Pressing this button stops a robotic mower, so it must work with a flat hand anywhere on it.

Datum: pivot axis on the centreline; x rearward, z up.

- Open notches for 4 mm pivots, y = ±19 to ±22.5. Keepers on the panel reach down over the pivots to z = 2.3 and hold them in.
- Switch tip at x = 48, z = -1.5. It opens after 1.2 mm and takes 3.7 at most.
- Return spring, 8 mm outside, at x = 69, from z = -5 to 7; 5.4 N at rest.
- Fixed stops: above at x = 28, z = 1.5, 28 mm wide; below at (70, ±17), z = -4.
- In front, a panel ends in an arc of radius 75.5 about x = -23; over the lever it leaves room to about z = 10, but under its rear rim only to z = 3.5.
- The opening's sides: y = ±44.5 at x = 40, ±41.5 at x = 95.
- Easy to see; sun, rain and frost.
- 60,000 a year.

Button, lever and pivots are one moulding in ASA, which keeps its signal colour in the sun.

The visible part is a curved bar between radii of 77 and 110 mm, filling the opening with 0.5 mm at each side. Its wall is 2.4 mm. A lever, 36 mm wide and 3 mm thick, runs forward under the panel to the 4 mm pivot pins.

Between its stops the button turns 3.3°. At the switch that is 48 x tan 3.3° = 2.8 mm, past the 1.2 needed and short of 3.7. Two ribs inside the bar land on the lower stops, so a hard blow goes into them and not into the switch.

The spring pushes all the time, and plastic creeps. Two ribs, 7 mm high at the upper stop, make the lever about ten times stiffer there than the plate alone. They taper to both ends, so over its whole length it is about five times stiffer. With a modulus of 2000 MPa the spring bends it up by 0.2 mm when new, and by 0.7 mm if creep cuts the stiffness to a third, which holds the rest position. A short peg centres the spring.

CAD program (CadQuery, mm):

```python
"""Stop button, in the mower's coordinates: the pivot axis, the brief's datum, is at x = 205, z = 200."""

import math
import cadquery as cq

SEAM = 0.5  # gap between neighbouring covers
SIDES = (-1, 1)
SLOT = [(196, 49.5), (245, 44.5), (300, 41.5)]  # room for the rear panel and the stop button: x, y
TAIL_X = 182
BUTTON_R = (77, 110)
PANEL_RIB_X = 233  # the button's upper stop, a rib under the panel
BUTTON_PIVOT = (205, 200)
BUTTON_PIN_D = 4
BUTTON_CRADLE = (19, 22.5)
BUTTON_STOP = (275, 17)
LEVER_W, LEVER_THICK, LEVER_RIB, BUTTON_SPRING_X, BUTTON_SPRING_Z = 36, 3, 7, 274, (195, 207)
SWITCH_X = 253
LEVER_Z = BUTTON_PIVOT[1] - LEVER_THICK / 2


def mirrored(half):
    """A closed outline from its half on the +y side."""
    return [*half, *[(x, -y) for x, y in half[::-1] if y]]


def rod(d, z0, z1, at=(0, 0)):
    return cq.Workplane("XY", origin=(*at, z0)).circle(d / 2).extrude(z1 - z0)


def post(d, root, tip, at=(0, 0), draft=0.7):
    """A drafted boss or pin, d across at its tip."""
    high = abs(tip - root)
    root_r = d / 2 + high * math.tan(math.radians(draft))
    return cq.Solid.makeCone(root_r, d / 2, high, cq.Vector(*at, root), cq.Vector(0, 0, math.copysign(1, tip - root)))


def rib(x0, x1, y0, y1, root, tip, draft=0.6):
    """A drafted rib, as large as given at its tip."""
    long, wide = abs(x1 - x0), abs(y1 - y0)
    g = abs(tip - root) * math.tan(math.radians(draft))
    return (
        cq.Workplane("XY", origin=((x0 + x1) / 2, (y0 + y1) / 2, root))
        .rect(long + 2 * g, wide + 2 * g)
        .workplane(offset=tip - root)
        .rect(long, wide)
        .loft(ruled=True)
    )


def button_form(wall=0.0):
    (r0, r1), low = BUTTON_R, BUTTON_PIVOT[1]
    section = [(r0, low), (r0 + 0.1, 207), (r0 + 4, 207), (r0 + 7, 212.5), (r1 - 8, 210.5), (r1 - 0.1, 204), (r1, low)] if not wall else [
        (r0 + wall, low - 1), (r0 + wall + 0.1, 204.6), (r0 + 5.5, 204.6), (r0 + 8.5, 210), (r1 - 9, 208.1), (r1 - wall - 0.1, 203), (r1 - wall, low - 1)]
    across = (
        cq.Workplane(cq.Plane((320, 0, 0), (0, 0, 1), (-1, 0, 0)))
        .polyline(mirrored([(low - 2, 60), (201 - wall, 60), (205.5 - wall, 43), (210 - wall, 37 - wall / 2), (213.5 - wall, 0)]))
        .close()
        .extrude(90)
    )
    plan = mirrored([(x, y - SEAM - wall) for x, y in SLOT[1:]])
    sides = cq.Solid.makeLoft(
        [
            cq.Wire.makePolygon([(x, y - math.copysign(lean, y), z) for x, y in plan], close=True)
            for z, lean in ((195, 0), (215, 0.25))
        ],
        True,
    )
    return (
        cq.Workplane("XZ", origin=(TAIL_X, 0, 0))
        .polyline(section)
        .close()
        .revolve(360, (0, 0), (0, 1))
        .intersect(sides)
        .intersect(across)
    )


x, z = BUTTON_PIVOT
seat, top = BUTTON_SPRING_Z[1], LEVER_Z + LEVER_THICK
belly = (
    cq.Workplane("XZ")
    .polyline([(x - 2, z), (x - 2, top + 2), (PANEL_RIB_X - 10, top + LEVER_RIB), (PANEL_RIB_X + 8, top + LEVER_RIB), (SWITCH_X, top + 1), (SWITCH_X, z)])
    .close()
    .extrude(LEVER_W, both=True)
)

button = button_form().cut(button_form(2.4))

# Lever with two ribs against the spring's steady push, the ribs that land on the stops, pins and spring seat
lever = (
    cq.Workplane("XY", origin=(x - 3, 0, LEVER_Z))
    .box(265 - (x - 3), LEVER_W, LEVER_THICK, centered=(False, True, False))
    .intersect(rod(2 * BUTTON_R[0] + 4, 190, 210, (TAIL_X, 0)))
)
button = button.union(lever)
for side in SIDES:
    lever_rib = rib(x - 3, SWITCH_X + 1, side * (LEVER_W / 2 - 2.8), side * (LEVER_W / 2 - 0.6), z, top + LEVER_RIB + 1)
    button = button.union(belly.intersect(lever_rib))
for side in SIDES:
    y = side * BUTTON_STOP[1]
    button = button.union(rib(255, 295, y - 0.8, y + 0.8, 213, z).intersect(button_form(1.2)))
pins = cq.Workplane("XZ", origin=(x, 0, z)).circle(BUTTON_PIN_D / 2).extrude(BUTTON_CRADLE[1], both=True)

result = (
    button.union(pins)
    .union(rod(10, seat, seat + 2.8, (BUTTON_SPRING_X, 0)))
    .union(post(5.4, seat + 0.1, seat - 3, (BUTTON_SPRING_X, 0)))
    .cut(rod(2.6, seat - 3, seat + 1.5, (BUTTON_SPRING_X, 0)))
)
```
